- Front of a CO2 incubator's housing. Holds chamber mouth, doors and water supply, and must draw little heat from the chamber (180 °C when sterilised).
- Datum: front face, cabinet centre (x), bench (z), mm.
- Sits between walls 738 apart, floor z=22.5, roof z=1,018.
- Chamber: 622x752 outside, corners R81, centre z=584; 1.5 heater round it. Silicone pads, 40 wide, leave 3 between chamber and frame: x=±180 above; ±60, ±180 below; 240 above and below centre at each side. Lower pads bring 370 N with a loaded shelf half drawn.
- M4 screws: x=-343, z=463, 501, 565, 603; x=344, z=384, 404, 764, 784.
- Outer door, 20 kg: M5 screws through right wall, y=16, z=48, 72, 968, 992.
- Bay 414x74 at (60,96); screws (-138,53), (258,53), (-138,139), (60,139), (258,139).
- Pump Ø40 (-188,94), screws ±26 vertically; hose guide (-253,96), screws ±12; switch Ø12 (-330,110); Ø20 grommets (320,85), (320,125).
- 1,500 yearly.

The frame must hold the chamber's mouth and yet hardly touch it. I cut the opening 17 mm clear of the chamber all round, 656 x 786 mm, and let ten tabs, 40 mm wide and 14 mm long, reach in to the pads. That makes 0.4 m of contact instead of the full 2.6 m. The tabs end 3 mm from the chamber, so the heater band passes them with 1.5 mm to spare.

Four of the ten tabs are below, where the weight is. It acts in the plane of the sheet: 370 N / 4 on 40 x 1.5 mm is 1.5 MPa.

The part is 1.5 mm DC01, laser cut, folded and powder coated after welding. All four edges turn back by 30 mm for spot welds, and the right one also holds the nuts of the door's hinges. Strips 41 mm wide remain beside the opening for the pressed-in nuts of catches and glass hinges. Bay, pump, hose, switch and cables have their own cut-outs below.

The part in CadQuery (millimetres):

```python
"""Front frame."""

import cadquery as cq

WIDTH, HEIGHT, FOOT = 740, 1020, 20
THIN = 1
THICK = 1.5
FLANGE = 30
HALF = WIDTH / 2
INNER, FLOOR, CEILING = HALF - THIN, FOOT + THIN + THICK, HEIGHT - 2 * THIN
ROOM_W, ROOM_H, ROOM_Z = 620, 750, 584
CORNER_R = 80
BREAK = 18
TAB_GAP = 4
TAB_W = 40
GROMMET_D = 20
BAY = (414, 74, 76)
BAY_AT = (60, 96)
BAY_SCREW = (198, 43)
PUMP_AT, PUMP_D, PUMP_SCREW = (-188, 94), 40, 26
GUIDE_AT = (-253, 96)
GUIDE_SCREW = 12
PIVOT_X = 344
PIVOT_ZS = (ROOM_Z - 190, ROOM_Z + 190)
CLAMP_PITCH = 20
KEEPER_X = -343
KEEPER_SCREW = 19
WING_SCREW = 21
WING_ZS = (-4, 20)
HINGE_Y = -5
HINGE_ZS = (52, 972)
CABLE_AT = (320, 85)
DATA_AT = (320, 125)
SWITCH_AT = (-330, 110)
LEVER_Z = 514
CAM_L = 32

CASE_HINGE_SCREWS = [(HINGE_Y + WING_SCREW, z + up) for z in HINGE_ZS for up in WING_ZS]
KEEPERS = [(KEEPER_X, ROOM_Z), (KEEPER_X, LEVER_Z - CAM_L)]
KEEPER_SCREWS = [(x, z + s * KEEPER_SCREW) for x, z in KEEPERS for s in (-1, 1)]
BRACKET_SCREWS = [(PIVOT_X, z + s * CLAMP_PITCH / 2) for z in PIVOT_ZS for s in (-1, 1)]
BAY_SCREWS = [(BAY_AT[0] + i * BAY_SCREW[0], BAY_AT[1] + j * BAY_SCREW[1]) for i, j in ((-1, 1), (0, 1), (1, 1), (-1, -1), (1, -1))]
PUMP_SCREWS, GUIDE_SCREWS = ([(x, z + s * off) for s in (-1, 1)] for (x, z), off in ((PUMP_AT, PUMP_SCREW), (GUIDE_AT, GUIDE_SCREW)))


def drill(places, d):
    """Pins through the front sheet, to cut away."""
    return cq.Workplane("XZ").pushPoints(places).circle(d / 2).extrude(-THICK)


def window(at, w, h, r):
    """A rounded block through the front sheet, to cut away."""
    return cq.Workplane("XZ").center(*at).rect(w, h).extrude(-THICK).edges("|Y").fillet(r)


def channel(width, length, deep, t):
    """A U that opens to +y and runs along z; inside radius t."""
    outside = (
        cq.Workplane("XY")
        .box(width, deep, length, centered=(True, False, True))
        .edges("|Z and <Y")
        .fillet(2 * t)
    )
    inside = (
        cq.Workplane("XY", origin=(0, t, 0))
        .box(width - 2 * t, deep, length, centered=(True, False, True))
        .edges("|Z and <Y")
        .fillet(t)
    )
    return outside.cut(inside)


def tray(w, h, deep, t):
    """A sheet on y = 0 with four edges folded back."""
    upright = channel(w, h - 4 * t, deep, t)
    across = channel(h, w - 4 * t, deep, t).rotate((0, 0, 0), (0, 1, 0), 90)
    return upright.union(across)


part = tray(2 * INNER, CEILING - FLOOR, FLANGE, THICK).translate((0, 0, (FLOOR + CEILING) / 2))
part = part.cut(window((0, ROOM_Z), ROOM_W + 2 * BREAK, ROOM_H + 2 * BREAK, CORNER_R + BREAK))
part = part.cut(window(BAY_AT, BAY[0] + 2, BAY[1] + 3, 1))

# Centres of the tabs, from the centre of the chamber's mouth
tab_x = ROOM_W / 2 + TAB_GAP + BREAK / 2
tab_z = ROOM_H / 2 + TAB_GAP + BREAK / 2
side_tabs = [(s * tab_x, along) for s in (-1, 1) for along in (-240, 240)]
end_tabs = [(along, tab_z) for along in (-180, 180)] + [(along, -tab_z) for along in (-180, -60, 60, 180)]
mouth = cq.Workplane("XZ", origin=(0, 0, ROOM_Z))
part = part.union(mouth.pushPoints(side_tabs).rect(BREAK, TAB_W).extrude(-THICK))
part = part.union(mouth.pushPoints(end_tabs).rect(TAB_W, BREAK).extrude(-THICK))

part = part.cut(
    cq.Workplane("YZ", origin=(INNER, 0, 0))
    .pushPoints(CASE_HINGE_SCREWS)
    .circle(6.4 / 2)
    .extrude(-THICK)
)
part = part.cut(drill(KEEPER_SCREWS + BRACKET_SCREWS, 5.4))
part = part.cut(drill(BAY_SCREWS, 2.3))
part = part.cut(drill(PUMP_SCREWS + GUIDE_SCREWS, 3.4))
for at, d in ((PUMP_AT, PUMP_D + 1), (GUIDE_AT, 9), (CABLE_AT, GROMMET_D), (DATA_AT, GROMMET_D), (SWITCH_AT, 12)):
    part = part.cut(drill([at], d))

result = part
```
